- Closes a pool robot's dry motor box and carries the pump motor. Outside pressure: 30 kPa, in 3 m of water.
- Datum: pump axis and box rim; z up.
- Box: x -96 to 88, y -44 to 76, corners R14, walls 3 mm. 2 mm gasket, to be squeezed by a fifth. Bosses for 4.2 mm thread-forming screws at (-96.5 and 88.5, -44.5 and 76.5), (-36 and 28, -50.5 and 82.5), (-102.5, 16), (94.5, 16).
- Motor: 54 x 88 mm, top face at z = 85, pilot 22 x 3, M4 holes at x = ±20. Above it, two seals 8 x 22 x 7.
- Pump housing: foot at z = 100, three 2.9 mm thread-forming screws on R23 at 90, 210 and 330 degrees.
- Cable socket: M13 at (-53.5, -28). Its 10 mm cable runs at z = 15.5 and turns half round (-83.5, 46) at R30. A pull must not reach the plug.
- Filter floor at z = 28, with an opening 102 mm across round the pump axis.
- Pool water. 40,000 a year.

Plate, motor tower and seal seat are one moulding, so the only ways past the lid into the dry space are the gasket, the shaft, the pump's two screws and the socket. Glass-filled PP stands pool water and stays stiff.

The plate is 3 mm thick. The tower hangs in it and does not prop it, so it spans the box's inner width of 114 mm and sees about 0.5 × 0.03 × 114²/3² = 22 MPa, under a third of the 70 MPa or so at which glass-filled PP breaks. Pads at the ten screws stop it 1.6 mm above the rim, which squeezes the gasket by a fifth. A rib 5.5 mm high round the edge keeps that squeeze between screws, and a lip below locates the lid.

The tower tapers by one degree, 61.5 mm across at the top, with 3 mm walls. A 29 mm boss holds both seals in a bore 0.08 mm under size.

Outside, the cable turns round a curved horn. Friction there takes most of a pull before a saddle with two clamp bosses takes the rest. Three bosses carry the pump housing.

CAD program (CadQuery, mm):

```python
"""Motor lid. The origin lies on the pump axis, 34 mm below the box rim; z up."""

import math
import cadquery as cq

BIG_CLEAR = 4.6
SMALL_PILOT = 2.3
CABLE_D = 10
BASKET_FLOOR = 62
BLOCK_PLAN = (-96, 88, -44, 76, 14)
BLOCK_RIM = 34
BLOCK_WALL = 3
GASKET_GAP = 1.6
BLOCK_LID = BLOCK_RIM + GASKET_GAP + BLOCK_WALL
BLOCK_SCREWS = [*((x, y) for x in (-96.5, 88.5) for y in (-44.5, 76.5)), *((x, y) for x in (-36, 28) for y in (-50.5, 82.5)), (-102.5, 16), (94.5, 16)]
PUMP_SEAL = (8, 22)
SEAL_W = 7
SEAT_TIGHT = 0.08
PUMP_FACE = 119
PUMP_D = 54
PUMP_SCREWS = [(-20, 0), (20, 0)]
PUMP_SEAL_Z = 126
SOCKET_AT = (-53.5, -28)
LOOP_Y = 46
LOOP_R = 30
LEAD_Z = 49.5
CLAMP_Y = 26
CLAMP_GAP = 8.4
CLAMP_HOLES = [(-10, 0), (10, 0)]
CABLE_PEG = (SOCKET_AT[0] - LOOP_R, LOOP_Y)
COWL_FOOT = 134
COWL_SCREW_R = 23


def lean(draft, height):
    return abs(height) * math.tan(math.radians(draft))


def polar(r, angle):
    return r * math.cos(math.radians(angle)), r * math.sin(math.radians(angle))


def plan(x0, x1, y0, y1, r=0, inset=0):
    """A rectangle with corner radius r, drawn in by inset."""
    sketch = cq.Sketch().push([((x0 + x1) / 2, (y0 + y1) / 2)]).rect(x1 - x0 - 2 * inset, y1 - y0 - 2 * inset).reset()
    return sketch.vertices().fillet(r - inset).reset() if r else sketch


def prism(outline, z0, z1, draft=1, inset=0):
    """A rectangular outline extruded from z0 to z1, where the draft has drawn it in."""
    foot = plan(*outline, inset=inset)
    top = plan(*outline, inset=inset + lean(draft, z1 - z0))
    return cq.Workplane("XY", origin=(0, 0, z0)).placeSketch(foot, top.moved(cq.Location(cq.Vector(0, 0, z1 - z0)))).loft(ruled=True)


def spun(points):
    """A section through corners (r, z), revolved about z."""
    return cq.Workplane("XZ").polyline(points).close().revolve(360, (0, 0, 0), (0, 1, 0))


def pegs(points, d, z0, z1, draft=1):
    """Bosses, pins or cored holes of diameter d at z0 that taper toward z1."""
    peg = spun([(0, z0), (d / 2, z0), (d / 2 - lean(draft, z1 - z0), z1), (0, z1)]).val()
    return cq.Workplane("XY").pushPoints(points).eachpoint(lambda loc: peg.moved(loc))


def pilots(points, d, z0, z1):
    """The cored holes of thread-forming screws, from their mouth z0."""
    return pegs(points, d + 0.8 * lean(0.55, z1 - z0), z0, z1, 0.55)


def arc_plan(inner, outer, span, z, inset=0):
    """A piece of a ring, span degrees long, with its middle on +x, drawn in by inset."""
    half = math.radians(span / 2)

    def bow(r):
        # end corner, start of the bend and middle of the bend
        x = r * math.cos(half) + inset * math.sin(half)
        y = -r * math.sin(half) + inset * math.cos(half)
        apex = r / math.cos(half)
        leg = 0.96 * math.hypot(apex - x, y)
        return (x, y), (apex + 0.96 * (x - apex), 0.96 * y), (apex - leg * math.tan(half / 2), 0)

    (ix, iy), (iu, iv), inner_middle = bow(inner + inset)
    (ox, oy), (ou, ov), outer_middle = bow(outer - inset)
    return (
        cq.Workplane("XY", origin=(0, 0, z))
        .moveTo(ix, iy)
        .lineTo(ox, oy)
        .lineTo(ou, ov)
        .threePointArc(outer_middle, (ou, -ov))
        .lineTo(ox, -oy)
        .lineTo(ix, -iy)
        .lineTo(iu, -iv)
        .threePointArc(inner_middle, (iu, iv))
        .close()
        .val()
    )


CLAMP_AT = (SOCKET_AT[0], CLAMP_Y, LEAD_Z + CLAMP_GAP / 2)
COWL_SCREWS = [polar(COWL_SCREW_R, a) for a in (90, 210, 330)]
TOWER_D = PUMP_D + 2 * BLOCK_WALL + 1.5

under, seat, mouth = BLOCK_LID - BLOCK_WALL, (PUMP_SEAL[1] - SEAT_TIGHT) / 2, PUMP_SEAL_Z + 2 * SEAL_W + 0.5

lid = pegs([(0, 0)], TOWER_D, PUMP_FACE + BLOCK_WALL, under, -1)
lid = lid.union(prism(BLOCK_PLAN, under, BLOCK_LID, 1, -11.5))

# lip that locates lid and gasket
lid = lid.union(prism(BLOCK_PLAN, under, BLOCK_RIM - 3, 1, BLOCK_WALL + 0.2))
lid = lid.cut(prism(BLOCK_PLAN, under, BLOCK_RIM - 4, -1, BLOCK_WALL + 2.2))

# they stop the gasket's squeeze at a fifth
lid = lid.union(pegs(BLOCK_SCREWS, 7.6, under + 1, BLOCK_RIM))
lid = lid.cut(pegs(BLOCK_SCREWS, BIG_CLEAR, BLOCK_RIM - 1, BLOCK_LID + 1, 0))

# rib that keeps the gasket squeezed between the screws
rib = prism(BLOCK_PLAN, BLOCK_LID - 1, BLOCK_LID + 5.5).cut(prism(BLOCK_PLAN, BLOCK_LID - 1, BLOCK_LID + 5.5, -1, 2.4))
lid = lid.union(rib)

# the cable turns round this horn, which takes three quarters of a pull on it
r = LOOP_R - CABLE_D / 2
foot, top = BLOCK_LID - 1, BASKET_FLOOR - 5
horn = cq.Workplane(
    obj=cq.Solid.makeLoft(
        [arc_plan(r - 2.8, r + 0.1, 77, foot), arc_plan(r - 2.8, r + 0.1, 77, top, lean(0.6, top - foot))],
        True,
    )
)
gusset = prism((r - 12, r - 1, -1.2, 1.2), BLOCK_LID - 1, BASKET_FLOOR - 8, 0.6)
for turn in (-40, 35):
    for piece in (horn, gusset):
        lid = lid.union(piece.rotate((0, 0, 0), (0, 0, 1), 90 + turn).translate((*CABLE_PEG, 0)))

# saddle and bosses of the cable clamp
clamp_holes = [(CLAMP_AT[0] + x, CLAMP_AT[1] + y) for x, y in CLAMP_HOLES]
saddle = prism((-8.5, 8.5, -1.6, 1.6), BLOCK_LID - 1, LEAD_Z - CLAMP_GAP / 2)
lid = lid.union(saddle.translate((CLAMP_AT[0], CLAMP_AT[1], 0)))
lid = lid.union(pegs(clamp_holes, 7, BLOCK_LID - 1, CLAMP_AT[2]))
lid = lid.cut(pilots(clamp_holes, SMALL_PILOT, CLAMP_AT[2] + 1, BLOCK_LID + 1))

lid = lid.union(pegs([(0, 0)], 29, PUMP_FACE + 1, mouth))
lid = lid.union(pegs(COWL_SCREWS, 7, PUMP_FACE + 1, COWL_FOOT))
lid = lid.cut(pilots(COWL_SCREWS, SMALL_PILOT, COWL_FOOT + 1, PUMP_FACE + BLOCK_WALL + 2))
lid = lid.cut(pegs([(0, 0)], TOWER_D - 2 * BLOCK_WALL, PUMP_FACE, BLOCK_RIM, -1))

# motor's pilot; two lip seals 8 x 22 x 7, with grease between them
lid = lid.cut(
    spun(
        [
            (0, PUMP_FACE - 1),
            (11.3, PUMP_FACE - 1),
            (11.05, PUMP_FACE + 0.5),
            (11.05, PUMP_FACE + 3.5),
            (6, PUMP_FACE + 3.5),
            (6, PUMP_SEAL_Z),
            (seat, PUMP_SEAL_Z),
            (seat, mouth - 0.5),
            (11.3, mouth),
            (0, mouth),
        ]
    )
)
lid = lid.cut(pegs(PUMP_SCREWS, 4.2, PUMP_FACE - 1, PUMP_FACE + 4, 0))
lid = lid.cut(pegs([SOCKET_AT], 13.2, under - 1, BLOCK_LID + 1, 0))

result = lid
```
